Operators load a lifting table from the front. Around it is an open gap where a hand, or dirt from a sleeve, could fall into the mechanism. Design a guard that travels with the table and covers the gap at the front and sides.

The table plate is 250 mm square; its centre is the origin, y to the rear. The guard goes against its underside, on M4 threads at (±98, -105) and (±98, -13). It must pass a levelling cup, 13.9 mm in diameter, at (0, -114), and a sensor housing at x 21 to 49, y -18 to 18. Fixed bars stand at x ±137 to ±157, with their front faces at y = 10. The loader's opening ends at x ±200 and y = -205. Two cable ties hang below the guard on M3 studs at (-65, -166) and (68, -166). The top must stay flush and wipeable. It carries no load by design.

A thin sheet does this job. Stainless 304, 1 mm thick, stands up to wiping without a coating. It is laser-cut and folded along three edges, so it needs no tooling.

The sheet is 360 mm wide, 55 mm past the table at each side, and reaches 60 mm in front of it. That leaves 20 mm to the opening at the sides and in front. In front of the fixed bars its rear edge stops at y = -1, 11 mm short of them. If the whole sheet ended there, a gap 43 mm wide would stay open outside each bar, and a hand would fit through it. So a strip 20 mm wide runs back past each bar to the table's rear edge, from x = ±160 to ±180. It clears the bar by 3 mm and leaves the same 20 mm to the opening.

Each strip is held only at its front end, 126 mm from its tip. As plain sheet it would sink about 20 mm under 10 N there. A lip folded down along its outer edge, 5 mm high over all, raises its second moment of area from 1.7 to 28 mm⁴. Pressed from above, such an angle also bends sideways, so only about 20 mm⁴ of that count, and the same 10 N then bends the strip itself down by about 1.7 mm. The lip runs on along the side of the wing to stiffen the strip's root, but the wing still gives some millimetres more.

An arm on top of each bar reaches back to the table's rear edge. It covers the space behind the bar while the table is up, and the guard must stay clear of it. With the table down, 35 mm stay open there between table and strip. The loader's designer is therefore asked for an interlock that holds the table up while a hand can reach in. The table must not be put to use without it, because the guard alone doesn't cover that gap.

The long front edge would flap, so a lip 251 mm wide is folded down there, 5 mm high over all. A 15 mm hole clears the levelling cup, and a gap 140 mm wide, open to the rear, clears the sensor housing. Two 3 mm holes take self-clinching studs that finish flush on top.

The side wings remain thin sheet, with a lip only at the outer edge. They will bend if someone leans on them, and the strips sooner: more than about 10 N on a tip bends it for good.

The model, in CadQuery:

```python
"""Apron, top up. x = 0 is its middle, z = 0 the underside of its sheet, and y = 0 the front end of the flat sheet, 183 mm in front of the table's centre.

The apron's y constants count from a line 105 mm (axis_y) in front of that centre.
"""

import cadquery as cq

SIDES = (-1, 1)
CLEARANCE = {3: 3.4, 4: 4.5, 5: 5.5, 6: 6.6}
thin_sheet = 1
corner_r = 2
run_out = 10  # an open notch is drawn this far past the edge
axis_y = 105
level_r = 114
apron_w, apron_front, apron_back, lip_w, lip_h = 360, -78, 104, 251, 5  # a shield, not a shelf: its wings bear about 45 N
apron_screw_x, apron_screw_ys = 98, (0, 92)
apron_gap_w, apron_gap_y, apron_gap_r, apron_hole_d = 140, 30, 6, 15
strip_w, strip_back, side_lip_w = 20, 230, 300  # a strip passes outside each side bar, and bears about 10 N at its tip
apron_tie_y, apron_tie_xs = -70, (-65, 68)
tie_ear_y = 9
tie_stud_m = 3

depth = apron_back - apron_front
strip_end = strip_back - apron_front
flat_w = apron_w - 4 * thin_sheet  # the bends of the side lips make up the full width
gap_front, gap_back = apron_gap_y - apron_front, depth + run_out

gap = (
    cq.Workplane("XY", origin=(0, (gap_front + gap_back) / 2, 0))
    .rect(apron_gap_w, gap_back - gap_front)
    .extrude(thin_sheet)
    .edges("|Z")
    .fillet(apron_gap_r)
)

# Behind the wings only the two strips run on.
bar_gap = (
    cq.Workplane("XY", origin=(0, strip_end, 0))
    .rect(apron_w - 2 * strip_w, 2 * (strip_end - depth))
    .extrude(thin_sheet)
)

# Lips folded down from the front and side edges stiffen it.
lip, side_lip = (
    cq.Workplane("YZ")
    .moveTo(lip_h - 2 * thin_sheet, thin_sheet)
    .lineTo(0, thin_sheet)
    .tangentArcPoint((-2 * thin_sheet, -thin_sheet), relative=False)
    .lineTo(-2 * thin_sheet, thin_sheet - lip_h)
    .lineTo(-thin_sheet, thin_sheet - lip_h)
    .lineTo(-thin_sheet, -thin_sheet)
    .tangentArcPoint((0, 0), relative=False)
    .lineTo(lip_h - 2 * thin_sheet, 0)
    .close()
    .extrude(length / 2, both=True)
    for length in (lip_w, side_lip_w)
)
left_lip, right_lip = (
    side_lip.rotate((0, 0, 0), (0, 0, 1), s * 90).translate((s * flat_w / 2, strip_end / 2, 0))
    for s in SIDES
)

result = (
    cq.Workplane("XY", origin=(0, strip_end / 2, 0))
    .rect(flat_w, strip_end)
    .extrude(thin_sheet)
    .cut(bar_gap)
    .edges("|Z")
    .fillet(corner_r)
    .cut(gap)
    .union(lip)
    .union(left_lip)
    .union(right_lip)
    .faces(">Z")
    .workplane(origin=(0, 0, 0))
    .pushPoints([(0, axis_y - level_r - apron_front)])
    .hole(apron_hole_d)  # clears the front levelling seat
    .faces(">Z")
    .workplane(origin=(0, 0, 0))
    .pushPoints([(x, apron_tie_y + tie_ear_y - apron_front) for x in apron_tie_xs])
    .hole(tie_stud_m)  # for flush self-clinching M3 studs
    .faces(">Z")
    .workplane(origin=(0, 0, 0))
    .pushPoints([(s * apron_screw_x, y - apron_front) for s in SIDES for y in apron_screw_ys])
    .hole(CLEARANCE[4])
)
```
